- Cross rod at the tail of a press's swinging arm. Two return springs and a friction damper pull on it.
- All positions are from the middle of the rod, the same on both sides.
- Arm plates: 8 mm thick, from 23.5 to 31.5 mm, with 16.3 mm holes.
- Damper eye: in the middle, between the plates, 16.2 mm bore.
- Springs: hooks of 5 mm wire at 54 mm, outside the plates. They must not wander along the rod.
- Loads: up to 430 N from each spring and 200 N either way from the damper.
- The rod must not slide out of the arm, and must go in from one side.
- Indoors, behind the press's table. 1,500 a year.

Everything here threads onto one straight bar, so I turn it from 16 mm free-cutting steel and zinc plate it. It is 122 mm long.

Each hook lies in a groove 6 mm wide and 11 mm in diameter, centred at 54 mm, with 4 mm of full bar outside it as a shoulder.

A 12 mm groove for an E-clip starts at 32 mm, half a millimetre outside each arm plate. Two clips then hold the rod, and either comes off by hand tool. This groove is the weak section: 430 N at 22 mm is 9.5 Nm, about 56 MPa, which free-cutting steel bears easily. The ends have 0.5 mm chamfers to lead the rod through the plates and the damper's eye.

The part in CadQuery (millimetres):

```python
"""Tail rod."""

import cadquery as cq

PLATE = 8  # thickness of the arm plates
PLAY = 0.5  # between each arm plate and its clip
ARM_Y = 23.5  # inner faces of the paired plates
PIN_D = 16
CLIP = (12, 23, 1.3)
HOOK_GROOVE = (11, 6)  # diameter, width
SPRING_Y = 54


def clip_groove(start, clip=CLIP):
    width = clip[2] + 0.05
    return start + width / 2, clip[0], width


def rod(d, length, grooves=()):
    """Centred on z = 0. Grooves are (middle, diameter, width), on both sides."""
    bar = cq.Workplane("XY").circle(d / 2).extrude(length / 2, both=True).faces("<Z or >Z").edges().chamfer(0.5)
    for z, root, width in grooves:
        ring = cq.Workplane("XY").circle(d).circle(root / 2).extrude(width / 2, both=True)
        bar = bar.cut(ring.translate((0, 0, -z))).cut(ring.translate((0, 0, z)))
    return bar


TAIL_CLIP_Y, SPRING_ROD_L = ARM_Y + PLATE + PLAY, 2 * SPRING_Y + 14

result = rod(d=PIN_D, length=SPRING_ROD_L, grooves=[clip_groove(TAIL_CLIP_Y), (SPRING_Y, *HOOK_GROOVE)])
```
